This wheel has to turn round a fixed tower in a servo's gear room, because the pin that carries it stands on top of that tower. Heights are from the deck, in mm.

- Tower: Ø7.6 at the deck, narrowing upward, top at 5.6; a bush on it ends at 5.8.
- Driving pinion: 11 teeth, module 0.3, 20°, shift +0.35, 9.6 away, teeth from 2.0 to 4.25. Ratio 4.82:1; centres vary by nearly 0.1.
- The wheel drives a steel pinion on its own axis. That has stub teeth Ø4.45, from 5.85 up to a shoulder at 7.8. Its lower end must stay the thrust face.
- Another wheel passes below, top at 2.0, and one above, from 9.2.
- On the driving pinion's axis, a Ø6.9 gear starts at 4.3.
- Case posts leave 8.3 radius free.

Stall torque 0.2 N·m, 710 rpm, greased. 100,000 a year.

The teeth must lie low, beside the tower, while the pinion is held above it. That makes the wheel a bell: a toothed rim, a drum and a thick top.

The rim has 53 teeth with −0.45 shift, 16.2 mm across, so it clears the posts. It is 1.5 thick, from 2.4 to 3.9 above the deck. The tooth force is 0.2 / 0.00795 = 25 N, or 25 / (1.5 × 0.3) = 56 MPa before the form factor. Brass C360 bears that.

The drum is 10.4 outside and 8.2 inside. It clears the tower all round and leaves 0.95 to the gear beside it. The 1.8 web is bored 4.40, 0.05 under the stubs, so that they bite. Its underside stays 0.15 above the pinion's thrust face.

It is turned from bar. Drum, rim and pinion bore are cut in one holding, so they run true to each other; then it is hollowed from behind and hobbed.

The model, in CadQuery:

```python
"""Second wheel. Heights count from the rim's underside, which runs 2.4 above the deck."""

from math import acos, cos, pi, radians, sin, tan
import cadquery as cq

SECOND_WHEEL = (0.3, 53, -0.45, 0.04)
PRESSURE_ANGLE = 20
SECOND_FACE = 1.5
SECOND_STUB = 4.45
BELL_D, BELL_BORE, BELL_H, BELL_WEB = 10.4, 8.2, 5.4, 1.8
LEAD_IN = 0.3
BREAK = 0.1
STUB_TIGHT = 0.05


def tip_radius(gear):
    module, count, shift, _ = gear
    return module * (count / 2 + 1 + shift)


def teeth(gear):
    """Outline of involute teeth, the first tooth on +X."""
    module, count, shift, backlash = gear
    pressure, pitch = radians(PRESSURE_ANGLE), module * count / 2
    base, root, tip = pitch * cos(pressure), pitch - module * (1.25 - shift), tip_radius(gear)
    thickness = module * (pi / 2 + 2 * shift * tan(pressure)) - backlash

    def flank(r, tooth, side):
        roll = acos(min(base / r, 1))
        a = 2 * pi * tooth / count + side * (thickness / (2 * pitch) + tan(pressure) - pressure - tan(roll) + roll)
        return r * cos(a), r * sin(a)

    foot = max(base, root)
    middle = (foot + tip) / 2
    outline = cq.Workplane("XY").moveTo(*flank(root, 0, -1))
    for k in range(count):
        if root < foot:
            outline = outline.lineTo(*flank(foot, k, -1))
        outline = (
            outline.threePointArc(flank(middle, k, -1), flank(tip, k, -1))
            .threePointArc(flank(tip, k, 0), flank(tip, k, 1))
            .threePointArc(flank(middle, k, 1), flank(foot, k, 1))
        )
        if root < foot:
            outline = outline.lineTo(*flank(root, k, 1))
        outline = outline.threePointArc(flank(root, k + 0.5, 0), flank(root, k + 1, -1))
    return outline.close()


bell = (
    cq.Workplane("XY")
    .circle(BELL_D / 2)
    .extrude(BELL_H)
    .faces(">Z")
    .edges()
    .chamfer(LEAD_IN)
    .union(teeth(SECOND_WHEEL).extrude(SECOND_FACE))
    .cut(cq.Workplane("XY").circle(BELL_BORE / 2).extrude(BELL_H - BELL_WEB))
    .cut(cq.Workplane("XY").circle((SECOND_STUB - STUB_TIGHT) / 2).extrude(BELL_H))
    .faces(">Z")
    .edges(cq.selectors.RadiusNthSelector(0))
    .chamfer(BREAK)
)

result = bell
```
